We need the padding between a prosthetic forearm's hard socket and the wearer's limb.

- Socket: a plain round bore, 81 mm in diameter. From the end of its domed bottom it runs 62 mm to the lowest point of the rim, whose inner edge is rounded by 2.5 mm.
- Limb: 217 mm round, bare skin.
- Load: the limb swings the socket about the elbow with up to 5.4 N m when the wearer grips, many times a day. The elbow's axis lies across the bore, 25 mm beyond the rim's lowest point.
- Conditions: sweat and rinsing. The padding must stay put when the limb is pulled out, and must be replaceable when it is worn.

We make 60 a year, and bore and limb change with each wearer.

A limb 217 mm round is 69 mm across, and the bore is 81 mm. That leaves 6 mm all round, so the liner is one layer of 6 mm foam. It must be closed-cell, such as polyethylene or EVA sold for padding on skin: open cells would soak up sweat and rinsing water and hold them against the limb.

Every wearer has another size, so I cut it flat from self-adhesive sheet and curl it in with the sticky side out. No form or mould is needed, and a worn liner is peeled out and cut again. The blank is about 235 mm long, measured at the middle of the foam.

The ends meet in a slit of about 0.6 mm on the limb's side. An overlap there would press on the skin as a ridge.

The liner is 58 mm long. It starts where the bore becomes straight and ends 4 mm short of the rim's lowest point. It therefore stays off the rounded edge, where the limb would peel it as it goes in.

The model, in CadQuery:

```python
"""Socket liner. Self-adhesive foam.."""

import math
import cadquery as cq

SOCKET_R = 40.5
LINER_T, LINER_L, LINER_SLIT = 6, 58, 1


def polar(radius, angle):
    return (radius * math.cos(math.radians(angle)), radius * math.sin(math.radians(angle)))


inner_r = SOCKET_R - LINER_T

result = (
    cq.Workplane("YZ")
    .moveTo(*polar(inner_r, LINER_SLIT / 2))
    .lineTo(*polar(SOCKET_R, LINER_SLIT / 2))
    .threePointArc((-SOCKET_R, 0), polar(SOCKET_R, -LINER_SLIT / 2))
    .lineTo(*polar(inner_r, -LINER_SLIT / 2))
    .threePointArc((-inner_r, 0), polar(inner_r, LINER_SLIT / 2))
    .close()
    .extrude(LINER_L)
)
```
